The foot of a damper column needs a bearing for its piston rod. Take the column's lower end face as z = 0.

The column is bored 28 mm to z = 6.4 and 26 mm above that. A circlip fills z = 2.1 to 3.3. The rod is 4.95 mm across and travels 50 mm. Rubber bumpers, 12 mm across, must stop against this part at z = -2.7 when the rod is in and at z = 16.3 when it is out. Two screw heads ride with the rod and come up beside the lower bumper; they start 6.75 mm from the axis.

With the rod right out, a side pull of 6.8 N acts on it at z = -66.2, and the piston's own guide is at z = 29.4. Air must pass freely in and out of the room above, and splashed water must drain. No grease is allowed. Five a year, in fresh water.

Carbon-filled PTFE slides on the rod wet or dry without grease, so the part is one turned piece and needs no bush.

The rod bears only on a 5 mm land at the very bottom, in a 12 mm nose that clears the screw heads. There the side force is 6.8 × (66 + 29.6) / 29.6 = 22 N, or 0.9 MPa on the land. At the top end of the part it would be about 42 N. The rest of the bore is relieved to 6 mm.

A 3 mm flange sits between the column's step and the circlip with 0.1 mm of end play. The body is 25.85 mm and the flange 27.7 mm across, which leaves PTFE room to grow with warmth. The end faces are 19 mm apart, as the stops ask.

Four 4 mm holes at 8.5 mm radius pass just outside the nose. They vent the room and drain it.

The model, in CadQuery:

```python
"""Rod guide. The rod's plain bearing. It closes the column's foot, and vents and drains the room under the piston. Its origin is under its flange."""

import cadquery as cq

LEAD_IN = 0.5
SMALL_LEAD_IN = 0.3
BORE_D = 26
CLIP_BORE = 28
GUIDE_BORE, GUIDE_HEIGHT, GUIDE_FLANGE, GUIDE_NOSE_D, GUIDE_NOSE = 5, 13, 3, 12, 6
GUIDE_LAND, GUIDE_RELIEF_D = 5, 6  # the rod bears only in the nose, as far from the piston as can be
GUIDE_D = BORE_D - 0.15
GUIDE_FLANGE_D = CLIP_BORE - 0.3
VENTS, VENT_D, VENT_R = 4, 4, 8.5

guide = (
    cq.Workplane("XY")
    .circle(GUIDE_FLANGE_D / 2)
    .extrude(GUIDE_FLANGE)
    .union(cq.Workplane("XY").circle(GUIDE_D / 2).extrude(GUIDE_HEIGHT))
    .union(cq.Workplane("XY").circle(GUIDE_NOSE_D / 2).extrude(-GUIDE_NOSE))
    .faces("<Z or >Z")
    .edges()
    .chamfer(LEAD_IN)
)
guide = (
    guide.faces(">Z")
    .workplane(origin=(0, 0, 0))
    .hole(GUIDE_RELIEF_D, GUIDE_HEIGHT + GUIDE_NOSE - GUIDE_LAND)
)
guide = (
    guide.faces("<Z")
    .workplane(origin=(0, 0, 0))
    .cskHole(GUIDE_BORE, GUIDE_BORE + 2 * SMALL_LEAD_IN, 90, depth=GUIDE_LAND)
)
guide = (
    guide.faces(">Z")
    .workplane(origin=(0, 0, 0))
    .polarArray(VENT_R, 0, 360, VENTS)
    .hole(VENT_D)
)

result = guide
```
